The turning base of a small robot arm runs in a crossed roller ring, and this part holds the ring's outer race up in its housing from below. Measured from the ring's axis and lower face: the outer race spans 77 to 81 mm in diameter. The housing's face lies 0.15 mm higher, with six M3 threads every 60° on an 87 mm circle, inside a wall of 104 mm bore. The part goes in from below, through a 96 mm opening in the housing. A rotor flange 74 mm across turns at the part's own level. A servo 30 mm wide lies 3 mm below the ring's face and reaches 41 mm out from the axis, midway between two threads. The part carries 23 N of weight and a tipping moment of 7.8 N m, in dry rooms. We need 400 a year.

The job is a flat clamp under a race that stands 0.15 mm proud, so a flat ring is enough: tightening the screws presses it on the race before it can touch the housing.

I laser-cut it from 2 mm aluminium 5052-H32 sheet. The thickness follows from the servo, which leaves 3 mm: the ring takes 2 mm and 1 mm stays free. The screw heads would not fit over the servo, but it lies between two of them.

The 78 mm bore covers 1.5 mm of the race all round and clears the turning flange by 2 mm. The outside is 95 mm, which leaves 2.3 mm of metal beyond the 3.4 mm screw holes and 4.5 mm to the housing's wall. It passes the 96 mm opening with 0.5 mm to spare all round, so it can't grow much.

Tipping presses the worst sixth of the ring with 7.8 / (3 × 0.040) = 65 N, plus 4 N of weight. The race bears at a radius of about 40 mm, inside the screws, and the tightened ring tilts until its rim rests on the housing at 47.5 mm. That lever loads the worst screw with 69 × 7.5 / 4 = 129 N, which is still little for an M3.

The model, in build123d:

```python
"""Bearing retainer. z = 0 is its underside; the bearing ring's lower face lies on its top, at z = 2."""

import math
from collections import namedtuple
from build123d import *

Holes = namedtuple("Holes", "at way d depth kind", defaults=["plain"])  # kind: plain, flat, sunk, ream, blind ream, tap, blind tap
UP = (0, 0, 1)
PITCH = {2.5: 0.45, 3: 0.5, 4: 0.7, 5: 0.8}
CLEAR = {2.5: 2.7, 3: 3.4, 4: 4.5, 5: 5.5}
SINK = {3.4: 6.8, 4.5: 9}  # countersinks for ISO 10642 heads, by clearance hole
RUN_OUT = 4  # pitches of core hole under a blind thread
REAM_STOCK, REAM_RUN_OUT = 0.2, 0.5  # what the drill leaves for a reamer, and how far it runs ahead in a blind hole
BASED = (Align.CENTER, Align.CENTER, Align.MIN)


def ring(radius, angles, z=0):
    return [(radius * math.cos(math.radians(a)), radius * math.sin(math.radians(a)), z) for a in angles]


LIP_R = 39
RETAINER_R, RETAINER_T = 47.5, 2
RETAINER_SCREWS = ring(43.5, range(0, 360, 60))
RETAINER_HOLES = Holes(RETAINER_SCREWS, UP, CLEAR[3], RETAINER_T)


def mouth(point, way):
    """A place whose z points along way."""
    return Plane(origin=point, z_dir=way).location


def bore(*groups):
    """Cuts groups of holes into the piece that is being built."""
    for holes in groups:
        with Locations(*[mouth(p, holes.way) for p in holes.at]):
            Cylinder(holes.d / 2, holes.depth, align=BASED, mode=Mode.SUBTRACT)
            if holes.kind == "sunk":
                Cone(SINK[holes.d] / 2, holes.d / 2, (SINK[holes.d] - holes.d) / 2, align=BASED, mode=Mode.SUBTRACT)
            if holes.kind == "blind tap":
                Cylinder((holes.d - PITCH[holes.d]) / 2, holes.depth + RUN_OUT * PITCH[holes.d], align=BASED, mode=Mode.SUBTRACT)
            if holes.kind == "blind ream":
                Cylinder(round(holes.d - REAM_STOCK, 1) / 2, holes.depth + REAM_RUN_OUT, align=BASED, mode=Mode.SUBTRACT)


def disc(d, z0, z1, mode=Mode.ADD):
    with Locations((0, 0, z0)):
        Cylinder(d / 2, z1 - z0, align=BASED, mode=mode)


with BuildPart() as retainer:
    disc(2 * RETAINER_R, 0, RETAINER_T)
    disc(2 * LIP_R, 0, RETAINER_T, Mode.SUBTRACT)
    bore(RETAINER_HOLES)

result = retainer.part
```
